Please design the front cover that carries the surge protection board in a rack power strip, 50,000 a year. Datum: centre of the visible face, x right, y up, depths back.

The cover slides into a channel with lips 39.8 mm apart and 1.2 mm thick, flush with the face, and 42 mm high behind them. Rails face forward at 20.1 mm depth, from y = ±16.2 outward, with a rib 1.2 mm wide and high on the inner edge. The cover must keep the channel's legs from spreading. It has 47 mm of the row. The left neighbour reaches 0.6 mm behind it from 1.35 mm depth; cover the right seam likewise.

The board is 41 x 36 x 1.6 mm, centred, its front at 8.5 mm depth. Two 2.2 x 8 mm tapping screws hold it at (-11.5, 10.8) and (17, -13.5). A 5 mm lamp shows through at (0, 11.8). Failing components get hot, so flame class V-0 is required.

Hot components behind the face call for a flame-retardant plastic, and the bosses and lamp hole all point along one axis. V-0 polycarbonate from a two-plate mould suits both.

The cover is an open box with a 2 mm face and walls of 1.7 mm at the root. Its 41.7 mm height overlaps each lip by 0.95 mm, and its skirts stand on the rails. Notched end walls straddle the rail ribs and hold the legs together. The box is shifted 0.6 mm to the right to close that seam, which still leaves the board about 0.7 mm clear on the left.

Two 4.6 mm bosses set the board's depth. After the board, 6.4 mm of screw is left, so the pilot holes are 7 mm deep. They end 1.5 mm short of the visible face. The holes start at 1.85 mm and widen slightly toward the mouth with the draft. Fillets of 0.5 mm strengthen the boss roots. The lamp's hole is 5.3 mm, for 0.15 mm of play all round.

The part in CadQuery (millimetres):

```python
"""Surge cover."""

import math
import cadquery as cq

HEIGHT = 44.4
DEPTH = 45
BODY_WALL = 1.2
OPENING, LIP_T = 39.8, 1.2  # between the front lips, and their thickness
PORT_Y = 18.6
PORT_R = 2.4
INSIDE = HEIGHT - 2 * BODY_WALL
RAIL = DEPTH / 2 - PORT_R
RAIL_Y, RAIL_RIB = PORT_Y - PORT_R, 1.2  # the modules hook over a rib on each rail, so that the legs can't spread
SURGE_W = 47
SEAM, EDGE = 0.05, 0.3
LAP = 0.6  # behind each seam a module reaches under its right neighbour, by the slack of the whole row
FACE_T, WALL, DRAFT, PLAY, BLEND = 2, 1.7, 0.5, 0.15, 0.5
FACE_H, BOX_H, SHOULDER, SKIRT = OPENING - 2 * PLAY, INSIDE - 2 * PLAY, LIP_T + PLAY, RAIL - PLAY
HOOK_Y = RAIL_Y + RAIL_RIB + PLAY
GATE_OFF, GATE_RELIEF = 4.5, (5, 0.3)  # room for the gate's scar
BOSS_D = 4.6
PILOT = 1.85
LED_Y = 11.8
LED_D = 5
BOARD_Z = -8.5
BOARD_SCREWS = [(-11.5, 10.8), (17, -13.5)]
PILOT_DEEP = 7


def module(width, deep=SKIRT):
    """A shallow box whose shoulders lie behind the body's lips and whose skirts stand on its rails, outside their ribs."""
    width -= SEAM
    face = (
        cq.Workplane(origin=(0, 0, -SHOULDER))
        .box(width, FACE_H, SHOULDER, centered=(True, True, False))
        .edges("|Y and >Z")
        .chamfer(EDGE)
    )
    skirt = (
        cq.Workplane(origin=(LAP, 0, -SHOULDER))
        .placeSketch(cq.Sketch().rect(width, BOX_H).vertices().fillet(BLEND))
        .extrude(SHOULDER - deep, taper=DRAFT)
    )
    spread = (deep - SHOULDER) * math.tan(math.radians(DRAFT))  # the relief widens towards the skirt's end
    relief = (
        cq.Workplane(origin=(LAP + width / 2 - GATE_OFF, BOX_H / 2, -deep))
        .rect(GATE_RELIEF[0] + 2 * spread, 2 * (GATE_RELIEF[1] + spread))
        .extrude(deep - SHOULDER, taper=DRAFT)
    )
    cavity = (
        cq.Workplane(origin=(LAP, 0, -FACE_T))
        .placeSketch(cq.Sketch().rect(width - 2 * WALL, BOX_H - 2 * WALL).vertices().fillet(0.8))
        .extrude(FACE_T - deep, taper=-DRAFT)
    )
    hooks = cq.Workplane(origin=(LAP, 0, -SKIRT)).box(
        width, 2 * HOOK_Y, RAIL_RIB, centered=(True, True, False)
    )
    return (
        face.union(skirt.cut(relief))
        .cut(cavity)
        .edges()
        .filter(lambda e: abs(e.Center().z + FACE_T) < 0.01)
        .fillet(BLEND)
        .cut(hooks)
    )


led = cq.Workplane(origin=(0, LED_Y, 0)).circle(LED_D / 2 + PLAY).extrude(-FACE_T)

# bosses for the board
bosses = (
    cq.Workplane(origin=(0, 0, -FACE_T))
    .pushPoints(BOARD_SCREWS)
    .circle(BOSS_D / 2)
    .extrude(BOARD_Z + FACE_T, taper=DRAFT)
)
pilots = (
    cq.Workplane(origin=(0, 0, BOARD_Z + PILOT_DEEP))
    .pushPoints(BOARD_SCREWS)
    .circle(PILOT / 2)
    .extrude(-PILOT_DEEP, taper=-DRAFT)
)

cover = (
    module(SURGE_W)
    .cut(led)
    .union(bosses)
    .edges()
    .filter(lambda e: abs(e.Length() - math.pi * BOSS_D) < 0.01)
    .fillet(BLEND)
    .cut(pilots)
)

result = cover
```
